The outer end of a linear steering actuator needs a head that guides its push rod and keeps dust and water out. Datum: the rod's axis at the barrel's end face.

- Barrel: square aluminium tube, 60 outside and 54 inside, its end cut square. Its joint with the head is made with flange sealant.
- Four M6 tie rods on a square of 46 mm pull the head against the barrel. They end 59 mm past the barrel's end, and their nuts are 7 high.
- The 34 mm rod runs in a bronze bush, 34 x 40 x 34. A wiper of 34 x 44 x 6 sits outside it.
- The rod presses sideways with up to 0.4 kN. Its thrust doesn't pass through the head.
- The actuator stands above a car's axle, in mud and spray.
- 4 a year.

Only a small side load arrives here: 400 N on a 34 x 34 bush is 0.35 MPa. Alignment and sealing shape the part, so aluminium is strong enough. I mill it from 6061-T6 bar, for four pieces.

Bush seat and wiper seat are bored from the outer end in one set-up, so they share an axis. The bush goes in first and stops on a shoulder, with the wiper directly in front of it. Behind them the bore opens to 35.5, so that the aluminium never touches the rod.

A round spigot, 53.8 across and 4 high, enters the barrel and centres on its four inner walls. That keeps the bush in line with the screw and needs no dowels.

The body is 66 square and 45 long, which leaves the tie rods enough thread for their nuts. The 6.6 holes keep 9 mm of metal to the bush and 6.7 to the outside. The flat end faces take the nuts and the barrel.

The tie rods stand inside the barrel, so their holes lead into it from under the nuts, with a gap of 0.3 mm round each rod. Dry nuts would let water in there. So before the nuts go on, the outer mouth of each hole is filled with flange sealant all round the rod, and the nut is tightened down on it while it is wet. A nut that has been off gets fresh sealant.

The model, in CadQuery:

```python
"""Rod gland."""

import cadquery as cq

LEAD_IN = 0.5
CLEAR = {3: 3.4, 4: 4.5, 5: 5.5, 6: 6.6, 8: 9, 10: 11, 12: 13.5, 16: 16.5}
BARREL_W = 60
BARREL_WALL = 3
TIE_RODS = 46
BARREL_SPIGOT, BARREL_SPIGOT_H = BARREL_W - 2 * BARREL_WALL - 0.2, 4
GLAND_W, GLAND_L, ROD_BUSH, WIPER = 66, 45, (34, 40, 34), (34, 44, 6)
PUSH_ROD_D = 34

wiper_z = GLAND_L - WIPER[2]
bush_z = wiper_z - ROD_BUSH[2]

body = (
    cq.Workplane("XY")
    .rect(GLAND_W, GLAND_W)
    .extrude(GLAND_L)
    .edges("|Z")
    .fillet(6)
    .faces("<Z")
    .workplane()
    .circle(BARREL_SPIGOT / 2)
    .extrude(BARREL_SPIGOT_H)
    .faces("<Z")
    .edges()
    .chamfer(LEAD_IN)
)

# the stepped bore: rod clearance, bush seat and wiper seat, with a lead-in at each seat
bore = (
    cq.Workplane("XZ")
    .polyline(
        [
            (0, -BARREL_SPIGOT_H),
            ((PUSH_ROD_D + 1.5) / 2, -BARREL_SPIGOT_H),
            ((PUSH_ROD_D + 1.5) / 2, bush_z),
            (ROD_BUSH[1] / 2, bush_z),
            (ROD_BUSH[1] / 2, wiper_z - LEAD_IN),
            (ROD_BUSH[1] / 2 + LEAD_IN, wiper_z),
            (WIPER[1] / 2, wiper_z),
            (WIPER[1] / 2, GLAND_L - LEAD_IN),
            (WIPER[1] / 2 + LEAD_IN, GLAND_L),
            (0, GLAND_L),
        ]
    )
    .close()
    .revolve(360, (0, 0, 0), (0, 1, 0))
)

result = (
    body.cut(bore)
    .copyWorkplane(cq.Workplane("XY", origin=(0, 0, GLAND_L)))
    .rarray(TIE_RODS, TIE_RODS, 2, 2)
    .hole(CLEAR[6])  # they lead into the barrel: flange sealant round each rod, under its nut
)
```
